- Fixed axle of a spring-driven cable reel. A cable leaves the reel's dry inside through it.
- Datum: the axle's middle, z along it.
- Posts: 15 mm thick, inner faces at z = ±51, bores 20.05 mm, each with a set screw from above.
- Bearings: 20 mm bore, 12 mm wide, from z = ±29 outward.
- Fixed sleeves, 25 mm bore, held by set screws: a spring's arbor from z = -4.5 to -28, and a slip ring's stator from 8.5 to 28.
- Cable: 6 mm, from between the sleeves to the +z end, where an M12 × 1.5 gland seals it.
- The -z end takes an M8 screw that holds a cover plate.
- Load: 50 N of reel and cable; 1.2 N m from the spring.
- Rain; 5 a year.

The load is small; the cable, the bearings and the sleeves set the diameters. I turn the axle from stainless 303, which cuts freely and needs no coating against the rain. No seal runs on it: those of the bearings rub on their inner rings.

It is 132 mm long, flush with the posts' outer faces. The middle 58 mm is 24.98 mm across, so the sleeves slide on, and its ends are the shoulders for the bearings. Both ends are 20 mm.

A 10.5 mm bore runs in from the gland's end to 5 mm past the middle. It leaves 4.75 mm of wall under the bearing, and 4 mm outside the gland's thread. A 12 mm cross hole meets it. Centred at z = 2, that hole spans -4 to 8 and so falls in the 13 mm gap between the sleeves.

The M8 thread enters the other end 13.5 mm deep. Solid metal stays between it and the bore, so rain cannot follow the screw into the reel.

The model, in CadQuery:

```python
"""Reel axle."""

import cadquery as cq

PITCH = {3: 0.5, 4: 0.7, 5: 0.8, 6: 1, 8: 1.25, 10: 1.5, 24: 3}  # ISO 261 coarse
LEAD_IN = 0.5
BEARINGS = {"6004": (20, 42, 12), "6802": (15, 24, 5), "7006": (30, 55, 13), "7000": (10, 26, 8)}  # ISO 15
JOURNAL_PRESS = 0.01
CORE_HALF = 31
HUB_SPIGOT = 2
ARBOR_LOW, STATOR_LOW = 4.5, 8.5  # the cable leaves the axle between the two sleeves
REEL_POST_T = 15
REEL_POST_AT = 51


def drill(d, depth, tap=0):
    """Blind hole from the origin up along Z, ending in the drill's point. tap: the pitch."""
    wall = [(d / 2, 0), (d / 2, depth)]
    if tap:
        wall += [((d - tap) / 2, depth), ((d - tap) / 2, depth + 3 * tap)]
    r, z = wall[-1]
    return cq.Workplane("XZ").polyline([(0, 0), *wall, (0, z + 0.6 * r)]).close().revolve(360, (0, 0, 0), (0, 1, 0))


def journal(size):
    """Radius of the shaft under a bearing."""
    return (BEARINGS[size][0] + JOURNAL_PRESS) / 2


AXLE_HALF = CORE_HALF - HUB_SPIGOT
AXLE_OUTLET = (STATOR_LOW - ARBOR_LOW) / 2

end, fit = REEL_POST_AT + REEL_POST_T, journal("6004")

barrel = cq.Workplane("XY").cylinder(2 * AXLE_HALF, 12.49).edges("%CIRCLE").chamfer(LEAD_IN)
axle = cq.Workplane("XY").cylinder(2 * end, fit).edges("%CIRCLE").chamfer(1).union(barrel)

axle = axle.cut(drill(10.5, end + 5).rotate((0, 0, 0), (1, 0, 0), 180).translate((0, 0, end)))  # cable way
axle = axle.cut(cq.Workplane("XY", origin=(0, 0, end)).circle(12 / 2).extrude(-11))  # M12 x 1.5 gland
axle = axle.cut(drill(12, 12.5).rotate((0, 0, 0), (0, 1, 0), 90).translate((-25 / 2, 0, AXLE_OUTLET)))
axle = axle.cut(drill(8, 13.5, tap=PITCH[8]).translate((0, 0, -end)))

result = axle
```
